- 1,200 a year, four to a rotor that sweeps paper scraps into a small robot's bin.
- Datum: the rotor's axis, 32 mm above the ground.
- Ends: two discs, 3 mm thick, inner faces 104 mm apart, each with a slot 9.2 x 3.2 mm centred 10.5 mm from the axis, long side radial.
- Centre: a 6 mm sleeve runs between the discs.
- Behind the rotor: a ramp of 32.5 mm radius about the axis.
- Scraps up to 10 mm across must pass under the blade and along the ramp with room to spare.
- One of the four also carries a felt wiper, 90 mm long, that starts at its inner edge and reaches 32.5 mm from the axis.
- Worst load: 6.5 N at the wiper's edge, when the rotor jams.

All four blades are the same part, so any of them can take the wiper. Each is laser-cut from 3 mm plywood, which suits the discs' 3.2 mm slots.

The blade is 104 x 15 mm and runs from 3 to 18 mm radius. Its inner edge rests on the sleeve, where it can be glued. Its tip passes 13.9 mm above the ground and 14.4 mm from the ramp, so a 10 mm scrap has about 4 mm to spare. The felt, not the wood, does the wiping.

A tab at each end, 9 mm wide and 3 mm long, has a 0.5 mm lead-in for the slot.

With the jam load at mid-span, bending is 6.5 x 104 / 4 = 169 N mm. Over a section modulus of 15 x 3² / 6 = 22.5 mm³ that is 7.5 MPa, low for plywood. The load acts 22 mm outside the blade's middle, so it also twists the blade: 143 N mm, half at each tab.

The model, in CadQuery:

```python
"""Paddle. The origin is the middle of one broad face; the rotor's axis runs along x at y = -10.5, z = 1.5, and the tip lies at +y."""

import cadquery as cq

PLY = 3
LEAD_IN = 0.5  # chamfer at a tab's tip
PADDLE_L = 104
PADDLE_ROOT = 3
PADDLE_TIP = 18
PADDLE_TAB = 9

# The tabs run the full length of the paddle and stand out by one ply at each end.
tabs = (
    cq.Workplane("XY")
    .rect(PADDLE_L + 2 * PLY, PADDLE_TAB)
    .extrude(PLY)
    .edges("|Z")
    .chamfer(LEAD_IN)
)

result = (
    cq.Workplane("XY")
    .rect(PADDLE_L, PADDLE_TIP - PADDLE_ROOT)
    .extrude(PLY)
    .union(tabs)
)
```
